- End stop of a small ball-screw slide. The table runs onto it gently to find its home position, and at full speed if control is lost.
- It sits around an 8 mm turning screw and must never touch it.
- Seat, datum z = 0: a flat face with an 11 mm hole through a lip 2.5 thick. Behind the lip the bore is 13 mm, with a bearing 8 mm behind the face.
- The moving face is 8 mm away at the end of the working stroke, and needs about 2 mm of free run beyond that.
- Two screw heads on the moving face, 3 high, leave a 15.5 mm circle free between them. They must not strike the seat.
- Crash energy about 0.6 J, from the spinning motor and screw and from a motor that may still be driving.
- Light grease, 0 to 40 °C. It is changed without adhesive.
- 3,000 a year, two in each slide.

The energy has to go into a short, soft ring, so I mould it in TPU, which is tough and stands grease. It is 14.5 mm across and 6 mm high, which leaves the 2 mm of free run. The crash is estimated to squeeze it by 1.7 mm with a peak of 700 N (½ × 700 × 1.7 mm = 0.6 J), to be tested. The screw heads would touch only after 3 mm.

The bore is 8.8 mm at its narrowest, 0.4 mm clear of the screw all round. It widens towards the front by its draft.

A plug goes 4.2 mm into the seat. Its neck fills the 11 mm hole, and a barb 0.35 mm high snaps behind the lip, so there is no glue or screw. In the mould, the pin leaves the bore first; the barb can then fold inward and strip without a slide.

CAD program (FreeCAD, mm):

```python
"""Bumper."""

import FreeCAD as App
import Part
from FreeCAD import Vector
from math import radians, tan

DRAFT = 1
BUMPER_D, BUMPER_H, BUMPER_PLUG, BUMPER_BORE, BUMPER_BARB = 14.5, 6, 4.2, 8.8, 0.35  # a crash at full speed squeezes it 1.7 with 700 N
LIP_D, LIP_T = 11, 2.5  # the lip that a bumper stands on and snaps behind


def lean(depth, angle=DRAFT):
    return depth * tan(radians(angle))


def cone(r0, r1, z0, z1):
    """A cone about Z, of radius r0 at z0 and r1 at z1."""
    return Part.makeCone(r0, r1, z1 - z0, Vector(0, 0, z0))


def bumper_bore():
    r = BUMPER_BORE / 2
    return cone(r, r + lean(BUMPER_PLUG + BUMPER_H), -BUMPER_PLUG, BUMPER_H)


neck, bore = LIP_D / 2, bumper_bore()

body = cone(BUMPER_D / 2, BUMPER_D / 2 - lean(BUMPER_H), 0, BUMPER_H)
rim = [e for e in body.Edges if abs(e.CenterOfMass.z - BUMPER_H) < 0.01]
body = body.makeFillet(0.6, rim)

plug = cone(neck - 0.2, neck + BUMPER_BARB, -BUMPER_PLUG, -LIP_T - BUMPER_BARB)
barb = cone(neck + BUMPER_BARB, neck, -LIP_T - BUMPER_BARB, -LIP_T)
stem = Part.makeCylinder(neck, LIP_T, Vector(0, 0, -LIP_T))

result = body.multiFuse([stem, barb, plug]).removeSplitter().cut(bore)
Part.show(result)
```
